One half of a toy's gearbox, 200,000 a year. Datum: crank axis and joint plane; positions are (rearward, up), depths run from the joint, in mm.

- Crank: 6 mm hub at (0, 0), running out through the floor; the clutch's back is at depth 2.6.
- Second gear: fixed 2 mm pin at (9.7, 7.1); 20.6 across, face at 6.2.
- First gear: fixed 2 mm pin at (22.2, 6.0); 18.6 across, face at 9.6.
- Motor: (31.9, 0.3), front at 4.0, boss 6.1 x 1.6. Its pinion's 3.6 mm hub ends at depth 13.9.
- Hip shaft: 5.8 across, passes at (16.7, -6.7).
- Other half: 2.3 mm screws, from this side, at (-8.3, 12.3), (43.7, -8.7) and (9.5, -7.4). Its wall has a rebate along the inner edge, 1 wide and 1.1 deep.
- Body shell: 3.15 mm sockets at (6.7, 12.3) and (21.7, 11.3), mouths at 12.5.
- Gear centres within 0.05. Tooth forces stay under 5 N. Greased.

Position matters more than strength here: tooth forces are a few newtons, but centres must hold to 0.05 mm. ABS shrinks little and evenly, so one moulded tub carries every axis on this side.

The outline wraps the gears and motor with a wall just under 2 mm and a 1.8 mm floor. Pins sit in 2.02 mm bores in 4.8 mm posts that end 0.2 mm short of each gear. The crank's bearing is a long boss, cut away where the second gear passes. The motor's boss drops into a round seat that is open toward the first gear, and a 4.2 mm hole lets the pinion's hub through. The seat is 6.12 mm across at depth 5.6, where the 6.1 mm boss ends, so the motor can sit only 0.01 mm off centre, and 0.02 mm toward the first gear, where the seat is open, against the 0.05 allowed. With 6.12 mm at the seat's bottom instead, its draft would open it to 6.22 mm at the boss's end, and the motor could sit 0.06 mm off centre, and 0.11 mm toward the first gear.

A tongue 1 mm high locates the other half. Two screws pass lugs outside the wall, and the third goes down a well inside the case, below the gears. Two 3 mm pegs, 4 mm long, enter the body shell, so the gearbox needs no screws of its own there. All features lie along one pull, and the mould needs no slides.

The part in CadQuery (millimetres):

```python
"""Gearbox right. X runs rearward and Y up; the crank's axis is at (11.31, 43.74), the joint at Z = -1, and depths run toward -Z."""

import math
import cadquery as cq


def sin(angle):
    return math.sin(math.radians(angle))


def cos(angle):
    return math.cos(math.radians(angle))


def polar(at, reach, angle):
    return at[0] + reach * cos(angle), at[1] + reach * sin(angle)


DRAFT = 0.75
LEAST_DRAFT = 0.6
LIP, LIP_PLAY = 1, 0.1  # tongue and groove between half shells
SCREW_CLEAR = 2.5
BOSS, WELL, WELL_WALL, WELL_FLOOR = 4.8, 5, 1.2, 1.4
PEG = 3
HIP = (28, 37)
PIN_SEAT = 2.02
MODULE = 0.5
TEETH = [(9, 36), (10, 40), (12, 36)]
CENTRES = [MODULE * (small + big) / 2 for small, big in TEETH]
CRANK_TO_HIP = 18
CRANK_WAY = 158
CRANK = polar(HIP, CRANK_TO_HIP, CRANK_WAY)
MESH_WAYS = (-30, -5, 36)  # from each wheel to the pinion that drives it
GEAR_2 = polar(CRANK, CENTRES[2], MESH_WAYS[2])
GEAR_1 = polar(GEAR_2, CENTRES[1], MESH_WAYS[1])
MOTOR = polar(GEAR_1, CENTRES[0], MESH_WAYS[0])
MOTOR_X = -5
GEAR_1_X = -10.6
GEAR_2_X = -7.2
DOG_X = -3.6
PINION_HUB = (3.6, 0.9)
MOTOR_BOSS, MOTOR_BOSS_H = 6.1, 1.6
JOURNAL = 6
RUN_PLAY = 0.2
CASE_INSIDE = 11.6
CASE_OUTSIDE = 13.4
CASE_WALL = 1.95
CASE_SPLIT = -1
CASE = [(CRANK, 9.9), (MOTOR, 10.25), (GEAR_1, 9.9), (GEAR_2, 10.9)]
CASE_LUGS, CASE_WELL, CASE_PEGS = [(3, 56), (55, 35)], (20.8, 36.3), [(18, 56), (33, 55)]
FAR = 60  # past any piece


def post(at, d, z0, z1, draft=DRAFT):
    """A round post, d across at z0, that widens by its draft toward z1."""
    base, way, high = cq.Vector(*at, z0), cq.Vector(0, 0, math.copysign(1, z1 - z0)), abs(z1 - z0)
    if not draft:
        return cq.Workplane(obj=cq.Solid.makeCylinder(d / 2, high, base, way))
    return cq.Workplane(obj=cq.Solid.makeCone(d / 2, d / 2 + high * sin(draft) / cos(draft), high, base, way))


def bore(at, d, mouth, end, lead=0.3, draft=0):
    """A cored hole with a lead-in at its mouth; a seat is parallel, a socket narrows by its draft."""
    way = math.copysign(1, end - mouth)
    return post(at, d, mouth, end, -draft).union(post(at, d - 0.2, mouth + way * (lead + 0.1), mouth - way * 0.1, 45))


def peg(at, d, root, tip, lead=0.3, draft=0):
    """A pin with a chamfered tip."""
    neck = tip - math.copysign(lead, tip - root)
    return post(at, d, root, neck, -draft).union(
        post(at, d - 2 * abs(neck - root) * sin(draft) / cos(draft), neck, tip, -45)
    )


def slab(outline, z0, z1, draft=DRAFT):
    """A flat outline raised from z0 to z1, narrowing by its draft."""
    solid = outline.extrude(abs(z1 - z0), taper=draft)
    if z1 < z0:
        solid = solid.mirror("XY")
    return solid.translate((0, 0, z0))


def bar(a, b, wide):
    way = math.degrees(math.atan2(b[1] - a[1], b[0] - a[0])) + 90
    return cq.Workplane("XY").polyline(
        [polar(a, wide / 2, way), polar(a, -wide / 2, way), polar(b, -wide / 2, way), polar(b, wide / 2, way)]
    ).close()


def tangent_way(a, r, b, s):
    """The direction from both middles to the line that touches the two circles."""
    return math.degrees(math.atan2(b[1] - a[1], b[0] - a[0]) - math.acos((r - s) / math.dist(a, b)))


def hull(circles, grow=0):
    """The outline round circles (middle, radius) that are listed anticlockwise."""
    pairs = list(zip(circles, circles[1:] + circles[:1]))
    ways = [tangent_way(*one, *other) for one, other in pairs]
    first, radius = circles[0]
    outline = cq.Workplane("XY").moveTo(*polar(first, radius + grow, ways[-1]))
    for ((a, r), (b, s)), come, go in zip(pairs, ways[-1:] + ways, ways):
        middle = come + (go - come) % 360 / 2
        outline = outline.threePointArc(polar(a, r + grow, middle), polar(a, r + grow, go))
        outline = outline.lineTo(*polar(b, s + grow, go))
    return outline.close()


GEAR_PINS = [(GEAR_1, GEAR_1_X, 1, -12.3), (GEAR_2, GEAR_2_X, 2, -9.5)]  # place, the gear's lower face and stage, the pin's lower end
LUG_D, HIP_HOLE = 6.4, 6.2


def case_half(side):
    """The tub that both gearbox halves have, with its pegs for the body shells."""
    tub = slab(hull(CASE, CASE_WALL), CASE_SPLIT, side * CASE_OUTSIDE)
    tub = tub.faces(">Z" if side > 0 else "<Z").edges().chamfer(1)
    for at in CASE_PEGS:
        tub = tub.union(peg(at, PEG, side * CASE_INSIDE, side * (CASE_OUTSIDE + 4), draft=LEAST_DRAFT))
    return tub.cut(slab(hull(CASE), CASE_SPLIT, side * CASE_INSIDE))


def case_lugs(z0, z1, d, web):
    """Screw lugs outside the case, each tied to the wall."""
    front, rear = CASE_LUGS
    # The front web meets the straight wall between crank and second gear squarely
    way = tangent_way(*CASE[3], *CASE[0])
    reach = (front[0] - CRANK[0]) * cos(way) + (front[1] - CRANK[1]) * sin(way) - (CASE[0][1] + LIP + 0.3)
    near_front = polar(front, -reach, way)
    # The rear web points at the motor's axis
    way = math.degrees(math.atan2(rear[1] - MOTOR[1], rear[0] - MOTOR[0]))
    near_rear = polar(MOTOR, CASE[1][1] + LIP + 0.3, way)
    return [
        post(at, d, z0, z1, -DRAFT).union(slab(bar(at, p, web), z0, z1))
        for at, p in zip(CASE_LUGS, (near_front, near_rear))
    ]


def make_gearbox_right():
    # The tube that a screw goes down, the room in it, and the hole in its floor
    well_seat = CASE_SPLIT - WELL_FLOOR
    tube = post(CASE_WELL, WELL + 2 * WELL_WALL, CASE_SPLIT, -CASE_INSIDE - 0.5, LEAST_DRAFT)
    well = [post(CASE_WELL, WELL, well_seat, -FAR, LEAST_DRAFT), post(CASE_WELL, SCREW_CLEAR, CASE_SPLIT + 1, well_seat - 1, 0)]

    # The motor seat's width where its cutter starts, 1 mm below the floor's inner face: its draft opens it to 0.02 over the boss where that ends
    seat_d = MOTOR_BOSS + 0.02 - 2 * (MOTOR_X - MOTOR_BOSS_H + CASE_INSIDE + 1) * sin(LEAST_DRAFT)
    # takes the motor's boss; open toward the first gear
    seat = (
        post(MOTOR, MOTOR_BOSS + 4, MOTOR_X, -CASE_INSIDE - 0.1)
        .cut(post(MOTOR, seat_d, -CASE_INSIDE - 1, 0, LEAST_DRAFT))
        .cut(post(GEAR_1, MODULE * TEETH[0][1] + 1.2, -CASE_INSIDE - 1, 0, 1.5))
    )
    # takes the crank's hub, and keeps the clutch's back (DOG_X) clear of the second gear
    bearing = post(CRANK, JOURNAL + 3.4, DOG_X - 0.15, -CASE_INSIDE - 0.1).cut(
        post(GEAR_2, MODULE * TEETH[1][1] + 1.6, GEAR_2_X - 0.5, 0, 1.5)
    )

    half = case_half(-1)
    tongue = slab(hull(CASE, LIP - LIP_PLAY), CASE_SPLIT, CASE_SPLIT + LIP, 0).cut(
        slab(hull(CASE), CASE_SPLIT, CASE_SPLIT + LIP, 0)
    )
    bosses = [post(at, BOSS, x - 0.2, -CASE_INSIDE - 0.1) for at, x, *_ in GEAR_PINS]
    lugs = case_lugs(CASE_SPLIT, CASE_SPLIT - WELL_FLOOR, LUG_D, LUG_D - 1)
    for piece in [tongue, seat, tube, *lugs, *bosses, bearing]:
        half = half.union(piece)

    holes = [bore(at, PIN_SEAT, x - 0.2, end - 0.1) for at, x, _, end in GEAR_PINS]
    holes += [post(at, SCREW_CLEAR, -FAR, FAR, 0) for at in CASE_LUGS]
    holes += [
        post(CRANK, JOURNAL + RUN_PLAY - 0.05, -CASE_OUTSIDE - 0.1, 0, LEAST_DRAFT),
        bore(HIP, HIP_HOLE, -CASE_OUTSIDE, -CASE_INSIDE),
        post(MOTOR, PINION_HUB[0] + 0.6, -FAR, 0, 0),
    ]
    for hole in holes + well:
        half = half.cut(hole)
    return half


result = make_gearbox_right()
```
